This is the lower of two parallel bars that raise the forearm of a 50 kg lift assist and keep its elbow upright. It joins two round steel bosses, 70 mm in diameter and 100 mm long, whose horizontal axes are parallel and 1,300 mm apart. The bosses hold the pivot bearings and are finished after joining.

With the load straight ahead the bar is pressed with up to 9 kN. With the load out to the side, the pair of bars is twisted with up to about 900 N m. The upper bar is 50 mm deep and comes as near as 114 mm between centre lines. Keep the weight low, because the arm has to be balanced. 60 a year, indoors.

Compression alone would allow a thin rod; it is the twist that asks for a closed section. A square tube of 45 mm with 4 mm walls encloses 41 x 41 mm. If it took all 900 N m by itself, the shear would be 900,000 / (2 x 1,681 x 4) = 67 MPa, comfortable for S355. Against buckling over 1,300 mm it bears about 210 kN, far above the 9 kN.

At the bars' closest, 114 - 25 - 22.5 leaves 66 mm between the two tubes, so they can't touch.

The tube is sawn from stock and coped at both ends to the 70 mm bosses, so that the weld runs round a close joint. The flat sides are narrower than the boss is long, which leaves room for the weld beside them. Bearing seats are bored after welding, so the tube needs no accurate length. It is painted.

CAD program (CadQuery, mm):

```python
"""Lower bar."""

import math
import cadquery as cq

BAR = 1300
LOWER_TUBE = 45
LOWER_WALL = 4
BOSS_D = 70


def box_tube(w, h, wall, start, end):
    """Along x; w lies along y. The outer corners have 1.5 walls of radius."""
    section = cq.Workplane("YZ", origin=(start, 0, 0))
    outer = section.rect(w, h).extrude(end - start).edges("|X").fillet(1.5 * wall)
    inner = (
        section.rect(w - 2 * wall, h - 2 * wall)
        .extrude(end - start)
        .edges("|X")
        .fillet(0.5 * wall)
    )
    return outer.cut(inner)


def cope_start(height, d=BOSS_D):
    """How near to the axis of a round of d a tube of that height is sawn before it is coped."""
    return math.ceil(math.sqrt(d * d - height * height) / 2) + 2


def bar_tube(size, wall):
    tube = box_tube(size, size, wall, cope_start(size) - BAR, -cope_start(size))
    bosses = (
        cq.Workplane("XZ")
        .pushPoints([(x, 0) for x in (0, -BAR)])
        .circle(BOSS_D / 2)
        .extrude(size, both=True)
    )
    return tube.cut(bosses)


result = bar_tube(LOWER_TUBE, LOWER_WALL)
```
